The motor that turns a robot arm on its base drives a toothed belt. The motor's pulley has a flange at its inner end only, because the belt has to be slipped on from the outer end. Something must then keep the belt on and the pulley on its shaft.

- The pulley is 62.5 mm across its teeth, with a 19 mm bore. The fixed flange at the other end is 69 mm across.
- The back of the belt runs at a diameter of 65.9 mm.
- The shaft ends 0.5 mm inside the pulley's outer face. It has an M5 thread, 12 mm deep.
- The pulley's other end stands on the shaft's shoulder. A key carries the torque.
- 7 mm is free beyond the pulley's face, screw head included.
- It must come off with one hand tool. 300 a year.

A single disc does both jobs: it is the pulley's second flange and the washer under the shaft's end screw. It is cut by laser from 2 mm DC01, tumbled so that its rim doesn't fray the belt, and zinc plated.

At 69 mm it matches the fixed flange and stands 1.5 mm above the back of the belt all round. The hole is 5.5 mm for an M5 screw.

The shaft ends 0.5 mm short of the pulley's face. The disc therefore bears on the pulley, not on the shaft, and the screw clamps the pulley against its shoulder. An M5 x 12 button screw reaches 12 - 2 - 0.5 = 9.5 mm into the thread. Disc and head together stand 4.75 mm out, within the 7 mm.

CAD program (OpenSCAD, mm):

```openscad
// Pulley cap 69.

$fn = 192;

pitch = 5;
count = 40;
pitch_line = 0.57;
flange = 2;
screw_clearance = 5.5;  // M5

eps = 0.01;

pulley_r = pitch * count / (2 * PI) - pitch_line;
flange_d = round(2 * pulley_r + 6);

difference() {
    cylinder(d = flange_d, h = flange);
    translate([0, 0, -eps])
        cylinder(d = screw_clearance, h = flange + 2 * eps);
}
```
